- Closes the open seam of a slowly turning robot joint against paper dust and fingertips.
- The seam is 3 mm wide, between two flat aluminium rims of 170 mm outside diameter. One rim is coated, and the two turn relative to each other.
- A 154 mm lip on one side passes through the seam into a 155 mm bore on the other.
- A foam ring, 3 mm thick when free, fills the rest of the seam and should end up squeezed by a third.
- Motion: up to 120°/s, back and forth, without lubrication.
- Nothing may stand out beyond the rims.
- Quantity: 40 a year.

Foam alone would drag and wear on a turning rim, so this ring gives it a slippery face. Acetal runs dry on a coated surface; at 120°/s and about 81 mm radius it slides at only 0.17 m/s.

The thickness follows from the seam: foam squeezed from 3 to 2 mm leaves 1 mm. The spring of the foam keeps the ring against the other rim and takes up small errors in the gap.

The bore is 154.4 mm, 0.2 mm clear of the lip all round, so the lip centres the ring. The outside is 169 mm, which keeps its edge 0.5 mm inside the rims.

A flat ring of 1 mm sheet needs no mould. It is laser cut, and the foam ring can be cut to the same outline.

CAD program (CadQuery, mm):

```python
"""Base gap ring."""

import cadquery as cq

GAP_RING_T = 1
BASE_D = 170
BASE_SKIRT_D = 155
LIP_PLAY = 1


def gap_ring_sizes(rim_d, skirt_d):
    """Outside and bore of the two rings that close a joint's seam."""
    return rim_d - 1, skirt_d - LIP_PLAY + 0.4


def make_gap_ring(rim_d, skirt_d, thickness=GAP_RING_T):
    outer, inner = gap_ring_sizes(rim_d, skirt_d)
    return cq.Workplane("XY").circle(outer / 2).circle(inner / 2).extrude(thickness)


result = make_gap_ring(BASE_D, BASE_SKIRT_D)
```
